The shaft of a stepper motor passes 30 N m to a pulley, takes 300 N of belt pull 30.5 mm ahead of the mounting face, and must keep the rotor from closing a 0.125 mm air gap, though magnets pull it sideways with up to 20 kN for each millimetre off centre; 3,000 a year. From that face, the pulley (19 mm bore, 5 x 5 x 25 key) ends 43 mm ahead, a 25 x 52 x 15 bearing lies 1 to 16 mm behind, with a 1.2 mm circlip before it, and a 20 x 47 x 14 bearing lies at 192 to 206 mm. Between them, from 41.5 to 178.5 mm, sit ten steel cores of alternating magnetic polarity (38 mm bore, with a 4.9 mm tab reaching in to 16.5 mm radius), then a clamping ring of 37.97 mm bore, 6 mm long.

Neighbouring cores have opposite poles and touch the shaft, so a magnetic shaft would short them. That calls for non-magnetic stainless, and 303 machines well.

Stiffness sets the middle. Over the whole 190.5 mm span, 38 mm would give 48EI/L³ = 137 kN/mm, well above the magnets' 20; the keyway and the slimmer ends cost some of that. Carrying on the front bearing's 25 mm would give only 26, and a small error would grow until the rotor rubbed.

The body is 38.06 mm, so the cores are pressed on, up to a 42 mm collar. A 5 mm keyway guides their tabs and sets the teeth; its mouth is flared. The body runs 3.5 mm past the ring, for stacks that come out long.

At the pulley, 30 N m makes 37 N/mm² on a 16 mm circle, which allows for the 3 mm keyway. Both keyways lie on one side and are milled in one set-up. The seats are ground between centres, the bearing journals to k5.

The part in CadQuery (millimetres):

```python
"""Shaft."""

from math import radians, tan
import cadquery as cq

PILOT_H = 5
EDGE = 0.3
BLEND = 0.4  # at the root of the shaft's 19 mm end
RETAINER_T = 3
SPACER_L = 2.8
FRONT_SHIM_T = 0.2
FRONT_BORE = 25
FRONT_W = 15
SPACER_Z = -PILOT_H + RETAINER_T
FRONT_Z = SPACER_Z + SPACER_L + FRONT_SHIM_T
CLIP_T, CLIP_GROOVE_D, CLIP_GROOVE_W, CLIP_PLAY = 1.2, 23.8, 1.37, 0.07  # DIN 471 for a 25 shaft: the middle of 23.9 h12 and 1.3 H13
CLIP_GROOVE_Z = FRONT_Z - CLIP_T - CLIP_PLAY
REAR_BORE = 20
REAR_W = 14
REAR_Z = 192
SHEET = 0.5
STATOR_Z = 40
GROUPS, CORE_SHEETS, MAGNET_T, SEPARATOR_T = 5, 22, 3, 3
CORE_L = CORE_SHEETS * SHEET
GROUP_PITCH = 2 * CORE_L + MAGNET_T + SEPARATOR_T
ROTOR_Z = STATOR_Z + SEPARATOR_T / 2
ROTOR_END = ROTOR_Z + GROUPS * GROUP_PITCH - SEPARATOR_T
CORE_BORE = 38
CORE_PRESS = 0.06
RING_T = 6
STACK_ROOM = 3.5  # the shaft's body runs on behind the ring, for stacks that come out long
SHAFT_D, SHAFT_OUT, SHOULDER_OUT = 19, 43, 7
SHAFT_END = REAR_Z + REAR_W + 1
JOURNAL_FIT = 0.006  # the middle of k5
FRONT_NECK_D, REAR_NECK_D = 32, 26
BODY_D, BODY_END = CORE_BORE + CORE_PRESS, ROTOR_END + RING_T + STACK_ROOM
COLLAR_D, COLLAR_L, RELIEF_D = 42, 5, 37.6  # the stack's stop, with a relief for the grinding wheel
KEY_W, KEY_L, KEYWAY_DEPTH = 5, 25, 3  # the 5 mm key of DIN 6885 A
KEYWAY_W = KEY_W - 0.027  # the middle of P9
CORE_KEYWAY_W, CORE_KEYWAY_FLOOR, KEYWAY_FLARE = 5, 16.2, 1  # its mouth is flared for the tabs
CENTRE_D, CENTRE_SINK, CENTRE_DEPTH = 3, 3.8, 6


def half_section(points):
    """A turned outline of (radius, z) points, as a wire to revolve about Z."""
    return cq.Workplane("XZ").polyline(points).close()


def shaft_steps():
    """The shaft from front to rear, as (diameter, from, to)."""
    return [
        (SHAFT_D, -SHAFT_OUT, -SHOULDER_OUT), (FRONT_BORE + JOURNAL_FIT, -SHOULDER_OUT, FRONT_Z + FRONT_W),
        (FRONT_NECK_D, FRONT_Z + FRONT_W, ROTOR_Z - COLLAR_L), (COLLAR_D, ROTOR_Z - COLLAR_L, ROTOR_Z), (BODY_D, ROTOR_Z, BODY_END),
        (REAR_NECK_D, BODY_END, REAR_Z), (REAR_BORE + JOURNAL_FIT, REAR_Z, SHAFT_END)]


def shaft_profile():
    """The steps as (radius, z) points, with a chamfer on each outer corner and a long lead-in for the cores."""
    steps, points = shaft_steps(), []
    for k, (d, start, end) in enumerate(steps):
        before, after = steps[k - 1][0] if k else 0, steps[k + 1][0] if k + 1 < len(steps) else 0
        points += [(d / 2 - EDGE, start), (d / 2, start + EDGE)] if d > before else [(d / 2, start)]
        points += [(d / 2, end - (KEYWAY_FLARE if d == BODY_D else EDGE)), (d / 2 - EDGE, end)] if d > after else [(d / 2, end)]
    return points


CORE_KEYWAY_START = ROTOR_Z - CORE_KEYWAY_W / 2

sink = (CENTRE_SINK - CENTRE_D) / 2 / tan(radians(30))
centre = [(CENTRE_SINK / 2, 0), (CENTRE_D / 2, sink), (CENTRE_D / 2, CENTRE_DEPTH), (0, CENTRE_DEPTH + CENTRE_D / 2 / tan(radians(59)))]
shaft = (
    half_section([*[(r, z - SHAFT_OUT) for r, z in reversed(centre)], *shaft_profile(), *[(r, SHAFT_END - z) for r, z in centre]])
    .revolve(360, (0, 0, 0), (0, 1, 0))
    .edges(cq.selectors.BoxSelector(
        (-SHAFT_D / 2 - 0.1, -SHAFT_D / 2 - 0.1, -SHOULDER_OUT - 0.1),
        (SHAFT_D / 2 + 0.1, SHAFT_D / 2 + 0.1, -SHOULDER_OUT + 0.1),
        boundingbox=True))
    .fillet(BLEND)
)
for z, d in ((CLIP_GROOVE_Z, CLIP_GROOVE_D), (ROTOR_Z, RELIEF_D)):
    shaft = shaft.cut(cq.Workplane("XY", origin=(0, 0, z)).circle(d / 2 + 1).circle(d / 2).extrude(CLIP_GROOVE_W))

keyway = (
    cq.Workplane("YZ", origin=(SHAFT_D / 2 - KEYWAY_DEPTH, 0, -SHAFT_OUT))
    .slot2D(2 * KEY_L, KEYWAY_W, 90)
    .extrude(KEY_W)
)
core_keyway_plane = cq.Workplane("YZ", origin=(CORE_KEYWAY_FLOOR, 0, BODY_END))
core_keyway = core_keyway_plane.slot2D(2 * (BODY_END - CORE_KEYWAY_START), CORE_KEYWAY_W, 90).extrude(KEY_W)
flare = core_keyway_plane.polygon(4, CORE_KEYWAY_W + 2 * KEYWAY_FLARE).extrude(KEY_W)

result = shaft.cut(keyway).cut(core_keyway).cut(flare)
```
